The piece that brings a boat's stern tube through the keel, watertight, and sets where the drive sits.

- Datum: middle of a window in the 2 mm keel, on its outer face. Seen from above, the window is 48 x 48 mm (corners R5). The keel falls forward at 11.2°.
- The brass tube is 8 mm in diameter and rises forward at 12° to level. Its axis passes the outer face 3.6 mm aft of the datum.
- A bearing housing starts on the tube 37 mm further up.
- The drive is lowered in from inside with this piece already on the tube.
- Seven 2.5 mm guard wires end 19 mm ahead of the datum, at 0, ±7, ±13 and ±19 mm across, 1.8 mm above the outer face. They run forward, rising at 32°, 28°, 16° and 1° to level from the middle one outward; the outer three on each side close in toward the middle by 10°, 14° and 10°. They come up from below and must leave no tip to catch weed.
- Always under water.
- 300 a year.

Tube and keel meet at 23°, so a plain hole would be a long ellipse with a poor seal. A solid plug with a sloping boss solves this, and its mixed angles suit printing. It is ABS, printed solid on the plug's face and painted with epoxy, because printed layers can weep.

The plug has 0.3 mm of play in the window and lies flush with the keel, so it places the whole drive. Inside, a flange 4 mm thick laps the hull by 6 to 7 mm all round for bonding. The boss, 14 mm wide, holds about 34 mm of the tube in an 8.2 mm bore and stops 3 mm short of the bearing housing.

Seven blind slots, 3.1 mm wide, are open downward and aft. The guard's wires rise into them and end below the surface, with more than 2 mm of solid plastic above six of them, but only 1.6 mm between the middle one and the tube's bore.

CAD program (build123d, mm):

```python
"""Shaft log. Holds the stern tube. Its plug lies flush in the keel's window, places the whole drive, and takes the tips of the guard's ribs.
The part's origin lies on the keel's inner face, 2 mm from the datum and square to the keel; X runs forward down the keel, Z into the hull.
The constants are in the boat's frame (X forward, Z up), where the datum is (175, 0, 136.5);
only TUBE_ENDS, MOTOR_AT and HOUSING_ENDS are measured forward along the shaft from PROP_AT."""

from math import atan2, cos, degrees, radians, sin, tan
from build123d import *

WALL = 2  # hull and deck as formed
KEEL_AFT_Z, KEEL_Z, RAMP_X = 147, 128, (122, 218)  # the keel deepens ahead of the propeller
SHEET_T = 2
PROP_AT, SHAFT_TILT = (88, 0, 119.5), 12
TUBE_D = 8
TUBE_ENDS = (17, 131)
MOTOR_AT = 186
HOUSING_ENDS = (122, MOTOR_AT - SHEET_T)
LOG_X, LOG_PLUG, LOG_LAP, LOG_T, LOG_PLAY = 175, (48, 48, 5), 7, 4, 0.3  # the shaft log's plug fills a window in the keel: length, width, corner
HOOP_R = 29
HOOP_T = 2.5
RIB_D = 2.5
RIB_PITCH = 21.5
RIB_X, RIB_TIP_Y, RIB_SUNK = (68, 117, 194), (0, 7, 13, 19), 1.8  # aft end, bend and tip; each tip lies sunk in the shaft log, so that nothing can hook on it
UP = (Align.CENTER, Align.CENTER, Align.MIN)
DOWN = (Align.CENTER, Align.CENTER, Align.MAX)
SIDES = (1, -1)  # port, starboard


def slope(angle):
    return tan(radians(angle))


def frame(origin, z_dir, x_dir):
    return Plane(origin=origin, z_dir=z_dir, x_dir=x_dir).location


def ramp_z(x):
    """The height of the keel's outside where it falls, ahead of the propeller."""
    return KEEL_AFT_Z - (x - RAMP_X[0]) * slope(RAMP_FALL)


def rib_line(k, side=1):
    """Aft end, bend and tip of the guard's rib number k, counted from the bottom of the hoops."""
    r = HOOP_R + HOOP_T + RIB_D / 2
    angle = min(k * RIB_PITCH / r, radians(90))
    y, z = side * r * sin(angle), PROP_AT[2] - r * cos(angle) + k * RIB_PITCH - angle * r
    return Vector(RIB_X[0], y, z), Vector(RIB_X[1], y, z), Vector(RIB_X[2], side * RIB_TIP_Y[k], ramp_z(RIB_X[2]) + RIB_SUNK)


SHAFT = frame(PROP_AT, (1, 0, slope(SHAFT_TILT)), (-slope(SHAFT_TILT), 0, 1))  # Z forward along the shaft, X up
RAMP_FALL = degrees(atan2(KEEL_AFT_Z - KEEL_Z, RAMP_X[1] - RAMP_X[0]))
LOG = Pos(LOG_X, 0, ramp_z(LOG_X)) * Rot(0, RAMP_FALL, 0) * Pos(0, 0, WALL)


def keel_window(inset=0):
    """The opening for the shaft log, from above."""
    with BuildSketch() as s:
        with Locations((LOG_X, 0)):
            RectangleRounded(LOG_PLUG[0] - 2 * inset, LOG_PLUG[1] - 2 * inset, LOG_PLUG[2] - inset)
    return s.sketch


def rib_socket(k, side):
    """The slot that a rib's tip goes up into."""
    _, bend, tip = rib_line(k, side)
    nose, room = (tip - bend).normalized(), RIB_D + 0.6
    with BuildPart() as p:
        with Locations(frame(tip + nose * 0.6, Vector(0, 0, 1) - nose * nose.Z, nose) * Pos(0, 0, room / 2)):
            Box(30, room, 10, align=(Align.MAX, Align.CENTER, Align.MAX))
        split(bisect_by=Plane.YZ.offset(tip.X + RIB_D / 2 + 0.3), keep=Keep.BOTTOM)
    return p.part


own = LOG.inverse()
with BuildPart() as p:
    with BuildSketch(Plane(own * SHAFT).offset(HOUSING_ENDS[0] - 3)):
        Circle(TUBE_D / 2 + 3)
        Rectangle(30, TUBE_D + 6, align=(Align.MAX, Align.CENTER))
    extrude(amount=-60)
    Box(LOG_PLUG[0] + 2 * LOG_LAP, LOG_PLUG[1], 40, align=UP, mode=Mode.INTERSECT)
    with BuildSketch():
        RectangleRounded(*[size + 2 * LOG_LAP for size in LOG_PLUG[:2]], LOG_LAP)
    extrude(amount=LOG_T)
    with BuildPart() as plug:
        add(own * extrude(keel_window(LOG_PLAY), amount=KEEL_AFT_Z, mode=Mode.PRIVATE))
        Box(2 * LOG_PLUG[0], 2 * LOG_PLUG[1], WALL, align=DOWN, mode=Mode.INTERSECT)
    with Locations(own * SHAFT):
        Cylinder(TUBE_D / 2 + 0.1, TUBE_ENDS[1], align=UP, mode=Mode.SUBTRACT)
    add([own * rib_socket(k, side) for k in range(len(RIB_TIP_Y)) for side in SIDES[:k + 1]], mode=Mode.SUBTRACT)

result = p.part
```
